This rod joins the hydraulic piston of a steady rest to the slide that closes its rollers. Datum: the body's rear face, with the rest fully open.

- Piston: front face 383 mm behind the datum, 70 mm long. Its bore is 52 mm for the first 24 mm, then M50×1.5. A 14 mm lock nut follows. Oil must not leak through the piston's bore.
- Slide: rear face 90 mm ahead of the datum, with an M50×1.5 hole 76 mm deep. An M10 set screw meets the hole 66 mm in.
- Between them the rod runs through a 70 mm seal, guide band and wiper, which end 28 mm ahead of the datum. They are slipped on from the piston's end.
- The rod is tightened in place. A spanner has 30 mm of room, directly behind the slide.
- Stroke: 285 mm forward.
- At 98 bar: 249 kN push, 212 kN pull.
- Ten a year.

Between piston and slide the rod is 383 + 90 = 473 mm long. Its 70 mm shank forms a shoulder at each end, so the push goes through faces and not through threads.

The pull decides the material. The weakest section is the floor of the O-ring groove that seals the piston's bore, 47.2 mm across: 212,000 N / 1,750 mm² = 121 MPa. 42CrMo4 carries that with a good margin for the notches. The shank is induction-hardened, ground and hard-chromed, because the seals run on it.

The rear end tapers 2 mm over 6 mm to open the seals as they slip on. At the front, flats 60 mm across and 26 mm long fit the spanner's 30 mm of room. They start 64 mm ahead of the datum and only move forward, so they never reach the wiper.

Beyond the front thread a plain 46 mm end, 12 mm long, takes the set screw, which would otherwise crush the thread.

CAD program (build123d, mm):

```python
"""Piston rod.

Z = 0 is the piston's front face, 383 mm behind the datum; Z runs forward, toward the slide.
"""

from build123d import *

SIDES = (1, -1)
STAND, HANG = (Align.CENTER, Align.CENTER, Align.MIN), (Align.CENTER, Align.CENTER, Align.MAX)
STROKE = 285
LEAD = 1.5
ROD_BEVEL = 2
SLIP = 0.02
SLIDE_REAR = 90
ROD_D = 70
PISTON_L = 70
FLANGE_L = 98
ROD_THREAD = 50
STUD_L = 60
NECK_D = 52
NUT_L = 22
FLATS = 60
FLATS_L = 26
NECK_L, DOG_D, DOG_L, SEAL_LEAD, ROD_GROUND = 24, 46, 12, 6, ROD_D - 0.08  # the rod is f7 once chromed
ROD_L = SLIDE_REAR + FLANGE_L + STROKE
NECK_O_RING = (-13, 4, 47.2)
RELIEFS = [(start, 4, 47.6) for start in (-NECK_L, ROD_L)]  # behind the rod's threads


def pairs(points, z):
    return [(x, s * y, z) for x, y, *_ in points for s in SIDES]


def groove(start, width, floor, mouth):
    with Locations((0, 0, start)):
        add(ring(min(floor, mouth), max(floor, mouth), width), mode=Mode.SUBTRACT)


def rims(part):
    """The round edges of both ends."""
    levels = part.edges().filter_by(GeomType.CIRCLE).group_by(Axis.Z)
    return levels[0] + levels[-1]


def ring(inside, outside, width):
    with BuildPart() as tube:
        Cylinder(outside / 2, width, align=STAND)
        Hole(inside / 2)
    return tube.part


def revolved(*section):
    with BuildPart() as part:
        with BuildSketch(Plane.XZ):
            Polygon(*section, align=None)
        revolve(axis=Axis.Z)
    return part.part


r = ROD_GROUND / 2
with BuildPart() as rod:
    Cylinder(ROD_THREAD / 2, ROD_L + STUD_L, align=STAND)
    Cylinder(ROD_THREAD / 2, PISTON_L + NUT_L, align=HANG)
    chamfer(rims(rod), LEAD)
    Cylinder(DOG_D / 2, ROD_L + STUD_L + DOG_L, align=STAND)
    add(revolved((0, 0), (r - ROD_BEVEL, 0), (r, SEAL_LEAD), (r, ROD_L - ROD_BEVEL), (r - ROD_BEVEL, ROD_L), (0, ROD_L)))
    Cylinder(NECK_D / 2 - SLIP, NECK_L, align=HANG)
    for sizes in (NECK_O_RING, *RELIEFS):
        groove(*sizes, NECK_D)
    with Locations(*pairs([(0, ROD_D / 2)], ROD_L)):
        Box(ROD_D, ROD_D - FLATS, FLATS_L, align=HANG, mode=Mode.SUBTRACT)

result = rod.part
```
